A motor controller on each arm of a drone has to shed about 40 W in a laden hover from its power transistors into its cast aluminium case. This part bridges the gap between board and case. Make 2,000 a year.

Measure x from the rotor's axis, negative toward the body, and y from the arm's centre line.
- The board's bare back faces the case's flat roof, 1.0 mm away. It is 40 mm wide.
- The transistors sit on the board's other side, in two rows at x = -108 and -89 mm, reaching y = ±12.5 and a little beyond.
- Capacitors stand on the back up to x = -121.7, in a recess of the roof that ends at x = -119.3. A screw boss begins at x = -79.3.

The part must insulate, because the board carries up to 61 V. It must also take up casting tolerance without bending the board, which is 1.6 mm thick and which only two screws hold, 80 mm apart.

Heat has to cross 1 mm while voltage must not, so the choice is a soft, filled silicone sheet, cut on a steel-rule die.

The sheet is 1.25 mm thick, and a stiff board would squeeze it to 1.0 mm. Twenty per cent keeps it in contact if the gap runs a little wide. But a soft sheet, with a modulus of about 0.18 MPa, wants 0.2 x 0.18 x 1,406 = 51 N for that, and a board that has one screw at each end bows first, by 0.15 to 0.2 mm. So the board does bend a little, and the sheet misses that need. At 0.25% of its span that is a third of the 0.75% bow commonly allowed in a new board, but this one has its parts soldered on already. What must change is the filler: a two-part silicone paste of the same conductivity, laid on the roof before the board is screwed down slowly, cures at whatever gap it finds and then presses on nothing. For the sheet as drawn I reckon with a gap of 1.2 mm over the pad.

I make it as large as the neighbours allow. It runs from x = -119, just short of the recess, to -82, about 2.7 mm clear of the capacitors and of the boss. At 38 mm wide it stays 1 mm inside each edge of the board.

That gives 37 x 38 = 1,406 mm². With a conductivity of 3 W/m K, 40 W costs at least 40 x 0.0012 / (3 x 0.001406) = 11.4 K across the pad, if the board's copper spreads the heat evenly. If the heat stayed within the 19 x 25 mm that the transistors' centres span, it would cost 34 K. Right over a transistor it can be higher still, so the true drop has to be measured there, at 40 W. The 2 mm corner radii are easy on the die.

The part in FreeCAD (millimetres):

```python
"""Thermal pad."""

import FreeCAD as App
import Part
from FreeCAD import Vector

ESC_Y = 20
PAD_X = (-119, -82)
PAD_T = 1.25


def panel(x0, x1, y0, y1, height, radius):
    """A plate between two x and two y, with rounded corners."""
    plate = Part.makeBox(x1 - x0, y1 - y0, height, Vector(x0, y0, 0))
    corners = [e for e in plate.Edges if e.BoundBox.ZLength > height / 2]
    return plate.makeFillet(radius, corners)


result = panel(*PAD_X, 1 - ESC_Y, ESC_Y - 1, PAD_T, 2)
Part.show(result)
```
